Propane boils in this part and takes 400 W out of the water or glycol in a chiller's plastic tank, whose pump stirs the liquid. From the centre of the tank's floor, the inside measures 176 x 134 mm with 22 mm corners and widens upwards by 1° a side; the lowest liquid level is at 52 mm, and the pump takes up 51 mm to the left and right and 38 to front and rear. Inlet and outlet must pass the rear rim, whose top is at 194 mm and whose edge is 82 mm to the rear, through troughs 55 and 28 mm left of centre, so that the lid can be lifted off, and end 97 mm to the rear, where 6 mm spigots are brazed in. It bears 21 bar, and 2,000 are needed a year.

Enough of the surface has to work at the lowest level, so the tube lies low, in a spiral along the walls and around the pump. Three and a half laps of 160 x 118 mm, rising 10 mm a lap, end 46 mm above the floor, 6 mm under the liquid. With the feeds about 2.1 m is submerged, which gives 0.05 m². At 400 W and 10 K of difference that asks for 800 W/m²K, which the stirring must supply; this is to be tested.

The tube is 316, since it stands in glycol for years, 8 mm across with a 0.9 mm wall. Its 6.2 mm bore takes the spigots, and 21 bar gives only 7 MPa.

Both legs rise inside the rear wall and run out level with the top of the rim, so the lid closes over them. One length of tube is bent at a 20 mm radius, 2.5 diameters, and there is no joint in the liquid. A CNC bender can't make the laps: the inlet leg rises inside them, 9 mm from the centre of their rear left bends, where the bender's die would have to sit. So the laps are wound round a former with a slot for the leg. The former is lifted out before the outlet and the top of the inlet leg are bent.

The model, in CadQuery:

```python
"""Evaporator. The centre of the tank's floor is at (0, TANK_Y, TANK_Z), and the rear is +Y."""

import cadquery as cq

TANK_Y = -92
TANK_Z = 56
TANK_H = 194
COIL_TUBE = (8, 0.9)
COIL, COIL_BEND, COIL_PITCH, COIL_CORNERS, COIL_Z = (160, 118), 20, 10, 15, TANK_Z + 4.2  # 0.05 m2, all under the lowest liquid level
COIL_X, COIL_Y, COIL_TOP = (-55, -28), (-46, 5), TANK_Z + TANK_H - COIL_TUBE[0] / 2  # inlet and outlet leg: they rise, and run out under the lid


def evaporator_path():
    """Down the inlet leg, round the tank's walls in a rising spiral, and up the outlet leg."""
    lap = [(s * COIL[0] / 2, TANK_Y + e * COIL[1] / 2) for s, e in ((-1, -1), (1, -1), (1, 1), (-1, 1))]
    spiral = [(*lap[k % 4], COIL_Z + k * COIL_PITCH / 4) for k in range(COIL_CORNERS)]
    inlet, outlet = (
        [(x, COIL_Y[1], COIL_TOP), (x, COIL_Y[0], COIL_TOP), (x, COIL_Y[0], z)]
        for x, z in zip(COIL_X, (COIL_Z, COIL_Z + COIL_CORNERS * COIL_PITCH / 4))
    )
    corners = [cq.Vector(*p) for p in inlet + spiral + outlet[::-1]]
    return cq.Wire.makePolygon(corners).fillet(COIL_BEND)


d, wall = COIL_TUBE
result = (
    cq.Workplane("XZ", origin=(COIL_X[0], COIL_Y[1], COIL_TOP))
    .circle(d / 2)
    .circle(d / 2 - wall)
    .sweep(evaporator_path(), isFrenet=True)
)
```
